Across the top of a robot's frame, two lengthwise rails of mild steel carry a flat sheet hood, and a second cover stands with its front foot on that hood. The bar wanted here ties the rails together and props the hood beneath the foot, which lies 493 to 505 mm behind the machine's front face. The rails' inner edges are 603 mm apart and 3 mm thick, with their tops level with the hood's underside. Allow 150 N spread along the bar for the covers and 100 mm of wet snow. It lives under the covers in damp winter air. One is built.

A flat strip would sag under the hood, so the bar is an angle: one leg to lie under the sheet, the other to stiffen it. I use S235 angle, 20 × 20 × 3 mm, sawn square to 603 mm so that it butts between the rails and can be welded to them. Its 3 mm leg matches theirs, so the top stays level.

Under 150 N spread over the span, the moment is 150 × 0.603 / 8 = 11.3 N·m. The section modulus is about 290 mm³, which would give 39 MPa and 0.5 mm of sag if the bar were held sideways. The hood only rests on it, so the angle bends askew: its effective second moment falls from 4030 to about 2670 mm⁴, the sag is about 0.8 mm, and the stress at the tip of the upright leg is about 51 MPa. S235 yields at 235 MPa, so the section is ample.

The flat leg is wide enough to lie under nearly the whole foot. Nothing screws to the bar, so it has no holes. Bare S235 would rust in the damp, so the bar is painted with the frame once it is welded in.

The model, in build123d:

```python
"""Hood bar, drawn upside down: z = 0 is its top face, under the hood.

y = 0 is its rear edge, 504 mm behind the machine's front face, and y runs forward.
"""

from build123d import *

BODY_W = 650
SKIN = 1.5  # panels, and their inside bend radius
COVER_PLAY = 0.5  # on each side, inside the covers' turned-down edges
FRAME_X = BODY_W / 2 - 2 * SKIN - COVER_PLAY
ANGLE = 20
ANGLE_T = 3


def outline(plane, corners):
    """A closed outline; a corner (u, v, r) is rounded by r."""
    with BuildSketch() as shape:
        with BuildLine():
            Polyline(*[c[:2] for c in corners], close=True)
        make_face()
        for u, v, r in (c for c in corners if len(c) == 3):
            fillet(shape.vertices().sort_by_distance((u, v, 0))[0], r)
    return plane.from_local_coords(shape.sketch)


def angle_section(x, wide, high, t):
    return outline(Plane.YZ.offset(x), [(0, 0), (wide, 0), (wide, t), (t, t), (t, high), (0, high)])


with BuildPart() as bar:
    extrude(angle_section(0, ANGLE, ANGLE, ANGLE_T), amount=FRAME_X - ANGLE, both=True)

result = bar.part
```
